A painting robot's wrist swings ±115° in a fork and holds the last motor. Distances are from the crossing of its two axes.

- Fork cheeks: 84 mm apart, free to 82 mm radius.
- One side: reducer output Ø50, face at 31 mm, six M5 threads on Ø38 and a Ø4 pin; its Ø70 case ends at 34 mm. The screws can only be reached from the other side.
- Other side: hollow pivot Ø50, seat at 37 mm, four M4 screws on Ø38, cables in its Ø24 bore. It must be free to centre itself.
- Tool side: motor plate Ø73 at 62 mm, with a Ø57 spigot 14 mm long and eight M4 screws on Ø65. The 40 mm square motor reaches 52 mm behind the crossing; its plugs are reached from the rear.
- Rear: cover 53 × 94 mm at 61.5 mm, four M3 screws 41 × 81 mm apart. An M5 screw inside holds the earth lead.
- Ø4 pins set both axes to zero, at 50.5 mm radius on the pivot's side and 42 mm on the tool side, each straight above its axis.
- Two Ø16 buffers at 69 mm radius, 9° above and below the fork's centre line behind the crossing, 30 to 42 mm out on the reducer's side, stop the swing at 51 N m.
- Tool load 177 N at 160 mm.
- 300 a year.

The wrist is a hollow box with seats on four sides, carried at the end of an arm, so I cast it in aluminium in sand with one core and mill the seats.

A Ø112 barrel, 80 mm wide, leaves 2 mm to each cheek. Toward the tool, a block 76 mm wide carries the motor plate. The block also meets the buffers. They press square on its flat side, 47 mm from the axis, so the lever is √(69² − (47 + 8)²) = 41.7 mm and the force 51 / 0.0417 = 1,220 N. The tail is only 53 mm wide and passes beside them. Its room is 44 mm wide, which leaves 4.5 mm side walls, and a 44 × 84 mm opening gives access to the plugs.

The reducer bolts to a 9 mm web, with 5 mm of metal under the heads. Six Ø10.5 holes through the opposite wall let the screws and their key pass. The pivot's seat there is bored to Ø50.3, so the pivot finds its own centre before it is tightened. A recess behind that seat gives the cables room to turn toward the motor.

CAD program (CadQuery, mm):

```python
"""Wrist body. J5 is its swing in the fork, J6 the axis of the last motor."""

import math
import cadquery as cq

DRAFT = 1
STOCK = 3
LEAD_IN = 0.5
J5_BODY = 70
J5_OUT_Z = 20
J5_OUT_D = 50
J5_OUT_PCD = 38
J6_PCD = 65
PIVOT_BEARING = (50, 65, 7)
SMALL_DOWEL = (4, 8, 5)  # diameter, length, sunk in the piece into which it is pressed
WRIST_ZERO_PIN = 4
SPIGOT = 3
J5_SEAT_Y = -51
PIVOT_BORE = 24
J5_ZERO_R = 50.5
J6_ZERO_R = 42
PIVOT_PLAY = 0.3  # the pivot centres itself in its bearing before its screws are tightened
BARREL_R, BARREL_HALF = 56, 40
BLOCK_X, BLOCK_HALF, BLOCK_H = -62, 38, 47
TAIL_X, TAIL_HALF = 61.5, 26.5
TAIL_SCREWS = (41, 81)
WRIST_EARTH_AT = (-9, -32)
WRIST_EARTH_X = 44
WRIST_ROOM_R = 49
WRIST_ROOM_HALF = 22
J6_PLATE_SPIGOT = (57, 14)
THREAD_PITCH = {3: 0.5, 4: 0.7, 5: 0.8, 6: 1, 8: 1.25, 10: 1.5, 12: 1.75, 32: 1.5}  # ISO 261
CLEAR = {3: 3.4, 4: 4.5, 5: 5.5, 6: 6.6, 8: 9, 10: 11}  # ISO 273
HEAD = {3: 5.5, 4: 7, 5: 8.5, 6: 10, 8: 13, 10: 16}  # ISO 4762


def polar(r, degrees):
    return r * math.cos(math.radians(degrees)), r * math.sin(math.radians(degrees))


def ring(pcd, count, start=0):
    return [polar(pcd / 2, start + 360 * k / count) for k in range(count)]


def corners(w, h):
    return [(a * w / 2, b * h / 2) for a, b in ((1, 1), (-1, 1), (-1, -1), (1, -1))]


def on_x(x, way=1):
    """The plane across X; its own x is Y."""
    return cq.Plane((x, 0, 0), (0, 1, 0), (way, 0, 0))


def on_y(y, way=-1):
    """The plane across Y; its own x is X."""
    return cq.Plane((0, y, 0), (1, 0, 0), (0, way, 0))


def seat(face, d, depth, lead=LEAD_IN):
    """A machined bore below the plane, with its lead-in."""
    cone = cq.Solid.makeCone(d / 2 + lead, d / 2 - lead, 2 * lead, face.origin, -face.zDir)
    return cq.Workplane(face).circle(d / 2).extrude(-depth).union(cq.Workplane(obj=cone))


def drilled(face, spots, d, depth):
    """A pattern of like holes. face looks out of the metal."""
    return cq.Workplane(face).pushPoints(spots).circle(d / 2).extrude(-depth)


def tapped(face, spots, m, depth):
    pitch = THREAD_PITCH[m]
    core = round(m - pitch + 0.01, 1)
    return drilled(face, spots, m, depth).union(drilled(face, spots, core, depth + 2.5 * pitch))


J5_OUTPUT_Y, PIVOT_Y = J5_SEAT_Y + J5_OUT_Z, BARREL_HALF - SPIGOT
J5_OUTPUT_SPOTS = ring(J5_OUT_PCD, 6)
J5_OUTPUT_SUNK = (math.ceil(HEAD[5] + 0.9), 4)


def wrist_body():
    side = on_y(0, way=1)
    barrel = cq.Workplane(side).circle(BARREL_R + 0.8).extrude(BARREL_HALF + STOCK, taper=DRAFT + 0.2)
    block = (
        cq.Workplane(side)
        .center((BLOCK_X - STOCK) / 2, 0)
        .rect(-BLOCK_X + STOCK, 2 * BLOCK_H + 1.4)
        .extrude(BLOCK_HALF, taper=DRAFT + 0.2)
    )
    tail = (
        cq.Workplane(side)
        .center((TAIL_X + STOCK) / 2, 0)
        .rect(TAIL_X + STOCK, 2 * BLOCK_H + 1)
        .extrude(TAIL_HALF, taper=DRAFT + 0.2)
    )
    return barrel.union(block).union(tail).mirror("XZ", union=True)


def wrist_room():
    half = WRIST_ROOM_HALF
    room = cq.Workplane(on_y(half)).circle(WRIST_ROOM_R).extrude(2 * half)
    room = room.union(
        cq.Workplane(on_x(0)).rect(2 * half, 2 * BLOCK_H - 10).extrude(TAIL_X + STOCK + 1).edges("|X").fillet(3)
    )
    room = room.cut(cq.Workplane(on_x(TAIL_X - 13)).pushPoints(corners(*TAIL_SCREWS)).circle(4.5).extrude(14 + STOCK))
    room = room.cut(
        cq.Workplane(on_x(WRIST_EARTH_X))
        .center(WRIST_EARTH_AT[0], WRIST_EARTH_AT[1] - 7)
        .slot2D(28, 14, 90)
        .extrude(-17)
    )
    room = room.union(
        cq.Workplane(on_x(0)).rect(2 * half, 2 * half).extrude(BLOCK_X - STOCK - 1).edges("|X").fillet(8)
    )
    # way of the J6 cables and of the earth lead
    room = room.union(cq.Workplane(on_y(PIVOT_Y - 4)).center(0, 3).slot2D(86, 18, 90).extrude(PIVOT_Y - half))
    return room.union(cq.Workplane(on_y(0, way=1)).circle(PIVOT_BORE / 2).extrude(BARREL_HALF + STOCK + 1))


# the stock comes off the barrel's ends, the block and the tail
machined = (
    cq.Workplane("XY")
    .box(TAIL_X - BLOCK_X, 2 * BARREL_HALF, 3 * BARREL_R)
    .translate(((TAIL_X + BLOCK_X) / 2, 0, 0))
)
wrist = wrist_body().intersect(machined).cut(wrist_room())

wrist = (
    wrist.cut(seat(on_y(-BARREL_HALF), J5_BODY + 2, BARREL_HALF + J5_OUTPUT_Y - 2))
    .cut(seat(on_y(J5_OUTPUT_Y - 2), J5_OUT_D, 2))
    .cut(seat(on_y(BARREL_HALF, way=1), PIVOT_BEARING[0] + PIVOT_PLAY, SPIGOT))
    .cut(seat(on_x(BLOCK_X, way=-1), J6_PLATE_SPIGOT[0], J6_PLATE_SPIGOT[1] + 12))
)

# screws of the J5 output, their counterbores and the access holes
wrist = (
    wrist.cut(drilled(on_y(-WRIST_ROOM_HALF, way=1), J5_OUTPUT_SPOTS, CLEAR[5], -WRIST_ROOM_HALF - J5_OUTPUT_Y))
    .cut(drilled(on_y(-WRIST_ROOM_HALF + 2, way=1), J5_OUTPUT_SPOTS, J5_OUTPUT_SUNK[0], J5_OUTPUT_SUNK[1] + 2))
    .cut(drilled(on_y(PIVOT_Y, way=1), J5_OUTPUT_SPOTS, J5_OUTPUT_SUNK[0] + 0.5, PIVOT_Y - WRIST_ROOM_HALF))
)

# threads
wrist = (
    wrist.cut(tapped(on_y(PIVOT_Y, way=1), [polar(J5_OUT_PCD / 2, a) for a in (30, 150, 210, 330)], 4, 9))
    .cut(tapped(on_x(BLOCK_X, way=-1), ring(J6_PCD, 8, 22.5), 4, 11.5))
    .cut(tapped(on_x(TAIL_X), corners(*TAIL_SCREWS), 3, 8))
    .cut(tapped(on_x(WRIST_EARTH_X), [WRIST_EARTH_AT], 5, 11))
)

# socket of the J5 output's dowel, then the zero holes: J5; J6, by a gauge on the tool's dowel
dowel_d, dowel_length, dowel_sunk = SMALL_DOWEL
wrist = (
    wrist.cut(drilled(on_y(J5_OUTPUT_Y), [polar(J5_OUT_PCD / 2, -30)], dowel_d, dowel_length - dowel_sunk + 1))
    .cut(drilled(on_y(BARREL_HALF, way=1), [(0, -J5_ZERO_R)], WRIST_ZERO_PIN, 6))
    .cut(drilled(on_x(BLOCK_X, way=-1), [(0, -J6_ZERO_R)], WRIST_ZERO_PIN, 6))
)

result = wrist
```
